- Carries the lock of a key switch through a panel from behind. Sheet 1 to 4 thick, hole 22.3 to 22.7; keep it light.
- Datum: axis and rear face; heights forward.
- Panel side: gasket 26 x 21.8 x 1.5, seated at height 11.8. Ring nut M22 x 1, 3.8 high, in front. Hosed, IP65.
- Lock shell, from behind: 17.6 across, 19.6 long, tapering 1 degree a side. Its shoulder is 19.7 across up to height 3.6, with an O-ring 17 x 1.5 ahead. Two ribs, 2.5 wide and 2 high, reach x ±12. The plug's head, 14.3 across, shows in front.
- Detent housing behind: spigots 6.0 across, 3.0 long, at y ±15; 2.5 mm screws on the same axes.
- These screws hold two brackets, 6.2 wide, at height 7, pointing up and down. M3 jack screws there, tightened to 0.15 N m at most, press the panel with up to 450 N each.
- Forced torque: 2 N m. 20,000 a year.

Panel, lock and brackets all meet in this part, and water must find no way past it. It is moulded in PA6-GF30 V0. Zinc would be over four times as dense. Slides form the thread and the side recesses.

- **Nose:** 22 mm across and 9.9 long. Gasket, 4 mm sheet and nut need 1.5 + 4 + 3.8 = 9.3 mm. The jack screws pull on it with up to 900 N, about 9 MPa over the 100 mm² left under the thread.
- **Gasket land:** 25 mm across and 1.5 thick. It runs on over the bracket recesses, so the gasket has an unbroken seat.
- **Recesses:** 6.5 mm wide, so their sides keep the brackets from turning.
- **Shell seat:** a tapered bore with a front lip that holds the shell in. The O-ring's 1.5 mm cord is squeezed to about 1.2, and a 20 degree cone leads it in.
- **Flange:** 38.4 mm across, cored from behind to a 2 mm rim.

The model, in CadQuery:

```python
"""Lock carrier."""

import math
import cadquery as cq

DRAFT, FULL_DRAFT = 0.5, 1
PLAY, RUN = 0.1, 0.15  # play on each side of what sits, and of what runs
WALL = 2
TIE_Y = 15
CLEAR_D = 3.2
SPIGOT_D, SPIGOT = 6, 3
FLANGE_D, FLANGE = 38.4, 11.8
NOSE_D = 22
NOSE_END = 21.7
RECESS_Y, RECESS_Z = 11.1, 7
LAND_D = 25
LAND_T = 1.5
BRACKET_W = 6.2
SHELL_D = 17.6
SHELL_L = 19.6
LEAD_IN = 20
RIB_X = 12
RIB_W = 2.5
RIB_L = 2
GLAND_D = 19.7
GLAND_MOUTH = 21
GLAND_Z = (3.6, 5.8)
FACE_D = 14.3


def cone(r, z0, z1, angle=DRAFT):
    """Makes a round boss of radius r at z0, narrowing by the draft angle up to z1."""
    height = z1 - z0
    end = r - height * math.tan(math.radians(angle))
    return cq.Workplane(obj=cq.Solid.makeCone(r, end, height, cq.Vector(0, 0, z0)))


recess = BRACKET_W / 2 + 1.5 * PLAY
ties = [(0, TIE_Y), (0, -TIE_Y)]

nose = cq.Workplane("XY", origin=(0, 0, FLANGE)).circle(NOSE_D / 2).extrude(NOSE_END - FLANGE)
carrier = (
    cone(FLANGE_D / 2, 0, FLANGE, FULL_DRAFT)
    .union(nose)
    .faces(">Z")
    .workplane()
    .hole(FACE_D + 4 * RUN)
    .faces(">Z")
    .edges()
    .chamfer(0.6)
)

recess_y = (RECESS_Y + FLANGE_D) / 2
recesses = (
    cq.Workplane(cq.Plane(origin=(0, 0, FLANGE), xDir=(1, 0, 0), normal=(0, 0, -1)))
    .pushPoints([(0, recess_y), (0, -recess_y)])
    .rect(2 * recess, FLANGE_D - RECESS_Y)
    .extrude(FLANGE - RECESS_Z, taper=DRAFT)
)
carrier = carrier.cut(recesses)

# the gasket's land runs on over the recesses
carrier = carrier.union(cone(LAND_D / 2, FLANGE - LAND_T, FLANGE))

# coring
side_x = recess + 1.5 + FLANGE_D / 2
sides = (
    cq.Workplane("XY")
    .pushPoints([(side_x, 0), (-side_x, 0)])
    .rect(FLANGE_D, FLANGE_D)
    .extrude(FLANGE - WALL, taper=FULL_DRAFT)
)
coring = (
    cone(FLANGE_D / 2 - WALL, 0, FLANGE - WALL, FULL_DRAFT)
    .cut(cone(RIB_X, 0, FLANGE - WALL, -FULL_DRAFT))
    .intersect(sides)
)
carrier = carrier.cut(coring)

# seat of the lock shell and its ribs
carrier = carrier.cut(cone(SHELL_D / 2 + RUN, 0, SHELL_L, FULL_DRAFT))
carrier = carrier.cut(cone(GLAND_D / 2 + RUN, 0, GLAND_Z[1], FULL_DRAFT))

# the seal passes the ribs' slots untouched, then meets a cone
mouth = cq.Workplane("XY").circle(GLAND_MOUTH / 2).extrude(RIB_L + 2 * PLAY)
carrier = carrier.cut(mouth)
carrier = carrier.cut(cone(GLAND_MOUTH / 2, RIB_L + 2 * PLAY, GLAND_Z[1], LEAD_IN))

slots = (
    cq.Workplane("XY")
    .rect(2 * RIB_X + 2, RIB_W + 2 * PLAY)
    .extrude(RIB_L + PLAY, taper=DRAFT)
)
carrier = carrier.cut(slots)

spigot = cone(SPIGOT_D / 2 + PLAY, 0, SPIGOT + PLAY)
for x, y in ties:
    carrier = carrier.cut(spigot.translate((x, y, 0)))
carrier = carrier.cut(cq.Workplane("XY").pushPoints(ties).circle(CLEAR_D / 2).extrude(NOSE_END))

result = carrier
```
